This piece carries a piston's force to three gripper jaws at 120°, pushing them out and pulling them in. Heights start at its rear end, with the jaws closed.
- Piston: a 10 mm socket, 5.4 mm deep, with a 9.5 × 1.5 O-ring; an M5 screw reaches 7.1 mm into the rod.
- Guide: a 10 mm hole from 11.9 to 18.9 mm, with a second such O-ring.
- Jaws: each has a T-recess sloping inward at 34° from the axis, its floor at radius 12 mm at height 20.5 mm. The recess is 1.8 mm deep, behind 2 mm lips with a 4 mm mouth.
- Pocket: from 18.9 to 29.1 mm, 16 mm across, with arms 8.04 mm wide out to radius 15 mm.
- Stroke 6.2 mm forward; 563 N pushing, 508 N pulling, normally shared by three jaws.
- Greased sliding, 60 cycles a minute; 3,000 a year.

Seal, guide and hooks all rub, so rod and wedge are one piece of 420 stainless steel: turned, milled along the 34° slope, hardened, and ground where the seals run.

The head is 23.6 mm across and 3.4 mm high. After 6.2 mm of stroke it still clears the pocket's end by 0.3 mm. Each arm is 7.6 mm wide, so the 8.04 mm slots keep it in line as it enters. Its back pushes the jaw, and two hooks behind the lips pull it, with 0.05 mm of play on each face.

The stem is 2.4 mm wide, which leaves space in the 4 mm mouth for a 0.8 mm radius at each hook's root. A third of the pull puts 169 / sin 34° = 302 N on the two hooks, which bend at these roots.

The 9.96 mm rod has a tapered end that spares the O-rings, and an undercut under the head where the grinding wheel runs out. Its M5 thread is 8 mm long.

CAD program (CadQuery, mm):

```python
"""Wedge rod."""

from math import cos, hypot, radians, sin, tan
import cadquery as cq

M5 = (5, 0.8, 4.2)
DRILL_POINT, MOUTH = 140, 1.1  # carbide drills; a tapped hole is countersunk to 1.1 x its thread
TAP_LEAD, TAP_ROOM = 2, 1.5  # pitches: a bottoming tap runs past the full thread, and the drill past the tap
JAWS = 3
JAW_ANGLES = [k * 360 / JAWS for k in range(JAWS)]
RING_Z = 2.6
SLOT_Z = 31.5
WEDGE_ANGLE = 34
HOOK_R = 12  # where the recess's floor meets the jaw's underside
HOOK_T = 1.8
HOOK_MOUTH = 4
LIP_T = 2
HOOK_ROOT = 0.8  # radius at the roots of the hooks and of the lips, beyond their working faces
HOOK_PLAY, HOOK_ROOM = 0.05, 0.25  # on each working face, and behind the lips
RIB_W, STEM_W = 7.6, HOOK_MOUTH - 2 * HOOK_ROOT  # the slots' necks clock the ribs as they go in
RIB_LEAD = 0.5  # under the arms' flanks
WEDGE_D, WEDGE_H, WEDGE_Z, HUB_D, HUB_FILLET = 23.6, 3.4, 30.2, 12, 3.5
ROD_D, ROD_LEAD = 9.96, (0.4, 1)  # 0.02 of play in the anodised and polished hole
UNDERCUT_D, UNDERCUT_W = 9.6, 0.6  # where the grinding wheel runs out, clear of the guide's land
ROD_THREAD = 8
CUP_FLOOR = 1.8
RING_T = 1.5
COVER_Z = RING_Z + RING_T  # where the gripper's rear cover lies on its retaining ring, from the mounting face
MAGNET_T = 2.5
WASHER_FITTED = 0.8
HOLDER_FOOT_H = 0.3
HOLDER_T = 1.2
HUB_GAP = 0.2
PILOT_H = 1.2
HOLDER_SEAT = HOLDER_FOOT_H + HOLDER_T
HOLDER_H = HOLDER_SEAT + WASHER_FITTED + MAGNET_T - HUB_GAP
PISTON_WEB = 1.5
HOLDER_Z = COVER_Z + CUP_FLOOR
PISTON_Z = HOLDER_Z + HOLDER_H + HUB_GAP
SOCKET_Z = PISTON_WEB - PILOT_H
ROD_Z = PISTON_Z + SOCKET_Z
ROD_L = WEDGE_Z - ROD_Z


def point_length(d):
    """Length of a drill's point."""
    return d / 2 / tan(radians(DRILL_POINT / 2))


def tap_depths(thread, full):
    """How deep tap and drill go for a full thread of that length."""
    return [round(full + pitches * thread[1], 2) for pitches in (TAP_LEAD, TAP_LEAD + TAP_ROOM)]


def turned(*points):
    """A closed outline of (radius, height) points, revolved about Z."""
    return cq.Workplane("XZ").polyline(points).close().revolve(360, (0, 0), (0, 1))


def tapped_hole(thread, full):
    """The room of a blind tapped hole with a countersunk mouth, from z = 0 downward."""
    depth, drilled = tap_depths(thread, full)
    major, core = thread[0] / 2, thread[2] / 2
    mouth = major * MOUTH
    return turned((0, 0), (0, -drilled - point_length(2 * core)), (core, -drilled), (core, -depth),
                  (major, -depth), (major, major - mouth), (mouth, 0))


def slope_plane(x, z):
    """Square to the wedge's slope through (x, z): its X leaves the slope outward, its Z runs up the slope."""
    a = radians(WEDGE_ANGLE)
    return cq.Plane(origin=(x, 0, z), xDir=(cos(a), 0, sin(a)), normal=(-sin(a), 0, cos(a)))


def wedge_blank():
    """A hub with three arms, which run past the wedge's rim."""
    base = cq.Workplane("XY", origin=(0, 0, ROD_L))
    blank = base.circle(HUB_D / 2).extrude(WEDGE_H)
    arm = base.rect(WEDGE_D / 2 + 1, RIB_W, centered=(False, True)).extrude(WEDGE_H)
    for angle in JAW_ANGLES:
        blank = blank.union(arm.rotate((0, 0, 0), (0, 0, 1), angle))
    return (
        blank.edges("|Z")
        .filter(lambda e: hypot(e.Center().x, e.Center().y) < HUB_D / 2 + 0.1)
        .fillet(HUB_FILLET)
    )


rod = ROD_D / 2
slope = slope_plane(HOOK_R, SLOT_Z - ROD_Z)

# Hub and arms, with a lead-in underneath, inside the turned rim
wedge = wedge_blank().faces("<Z").edges().chamfer(RIB_LEAD)
wedge = wedge.intersect(cq.Workplane("XY").circle(WEDGE_D / 2).extrude(ROD_L + WEDGE_H))

# Each arm: the rib's back, which opens the jaw, and two grooves, whose hooks close it
back = (
    cq.Workplane(slope)
    .center(-HOOK_PLAY, 0)
    .rect(WEDGE_H, HUB_D, centered=(False, True))
    .extrude(2 * WEDGE_H, both=True)
)
groove_w = HOOK_PLAY + LIP_T + HOOK_ROOM
grooves = (
    cq.Workplane(slope)
    .pushPoints([(HOOK_PLAY - HOOK_T - groove_w / 2, side * (STEM_W + HUB_D / 2) / 2) for side in (-1, 1)])
    .rect(groove_w, HUB_D / 2)
    .extrude(2 * WEDGE_H, both=True)
    .edges(cq.selectors.ParallelDirSelector(slope.zDir))
    .fillet(HOOK_ROOT)
)
for angle in JAW_ANGLES:
    for room in (back, grooves):
        wedge = wedge.cut(room.rotate((0, 0, 0), (0, 0, 1), angle))

# Rod with a lead-in for its two seals, and the tapped tail
wedge = wedge.union(
    turned((0, 0), (rod - ROD_LEAD[0], 0), (rod, ROD_LEAD[1]), (rod, ROD_L - UNDERCUT_W),
           (UNDERCUT_D / 2, ROD_L - UNDERCUT_W), (UNDERCUT_D / 2, ROD_L), (0, ROD_L))
)
wedge = wedge.cut(tapped_hole(M5, ROD_THREAD).rotate((0, 0, 0), (1, 0, 0), 180))

result = wedge
```
